- Holds two gripping fingers under an air cylinder, at the end of a robot arm that pulls runners from a mould. One per robot, 200 a year.
- Datum: centre of the cylinder's lower face, which is 30 mm square with M4 threads at x ±7, y ±11.
- A grooved spool, 16 mm in diameter, hangs from the piston rod on the axis. It moves 6 mm and reaches 39 mm down.
- The fingers are 8 mm thick. They swing 25 degrees on 4 mm pins, 30 mm long, along y at x ±20, 30 mm down. Their noses reach 14 mm inward into the spool's groove and rise 6 mm above the pins.
- Load: 132 N on the piston, shared by the fingers, whose tips are 40 mm below the pins.

The housing continues the cylinder's 30 mm depth downward and is 52 mm wide, which leaves 6 mm outside each pin's axis. At 36 mm high it ends 6 mm below the pins.

A 17 mm bore runs right through and gives the spool 0.5 mm all round. An 8.2 mm slot, 15 mm deep from below, guides the fingers on both flanks with 0.1 mm each side. It ends 9 mm above the pins, so the rising noses keep 3 mm of room.

Each pin carries about 66 N from the nose and 23 N from the tip, some 70 N together. It bears on 10.9 mm of wall at each end: under 1 MPa, so aluminium is ample and keeps the arm's end light. The pin holes are reamed for a press fit. Four M4 screws pass from below, clear of slot and bore. The block is sawn from bar, machined and painted, with the slot and the pin holes masked: a powder coat, 0.06 to 0.1 mm thick, would take most or all of the fingers' play.

The model, in CadQuery:

```python
"""Jaw housing. z points up, and the cylinder's lower face, the brief's datum, lies at z = -70."""

import cadquery as cq

CLEARANCE = {3: 3.4, 4: 4.5, 5: 5.5, 6: 6.6, 8: 9, 10: 11, 12: 13.5}
PRESS = 0.02
STEM = 30
STEM_Z = (-70, 46)
HOUSING_HALF, HOUSING_H, HOUSING_BORE, HOUSING_SCREWS = 26, 36, 17, ((-7, 7), (-11, 11))
FINGER_PIN = 4
FINGER_PIVOT = (20, -100)
FINGER_T = 8


def make_jaw_housing():
    top, (x, z) = STEM_Z[0], FINGER_PIVOT
    bottom = top - HOUSING_H
    screw_xs, screw_ys = HOUSING_SCREWS

    base = cq.Workplane("XY", origin=(0, 0, bottom))
    slot = base.box(
        2 * HOUSING_HALF, FINGER_T + 0.2, z + 9 - bottom, centered=(True, True, False)
    )
    return (
        base.box(2 * HOUSING_HALF, STEM, HOUSING_H, centered=(True, True, False))
        .cut(slot)
        .faces(">Z")
        .workplane(origin=(0, 0, top))
        .hole(HOUSING_BORE)
        .faces(">Z")
        .workplane(origin=(0, 0, top))
        .pushPoints([(sx, sy) for sx in screw_xs for sy in screw_ys])
        .hole(CLEARANCE[4])
        .faces(">Y")
        .workplane(origin=(0, 0, z))
        .pushPoints([(-x, 0), (x, 0)])
        .hole(FINGER_PIN - PRESS)
    )


result = make_jaw_housing()
```
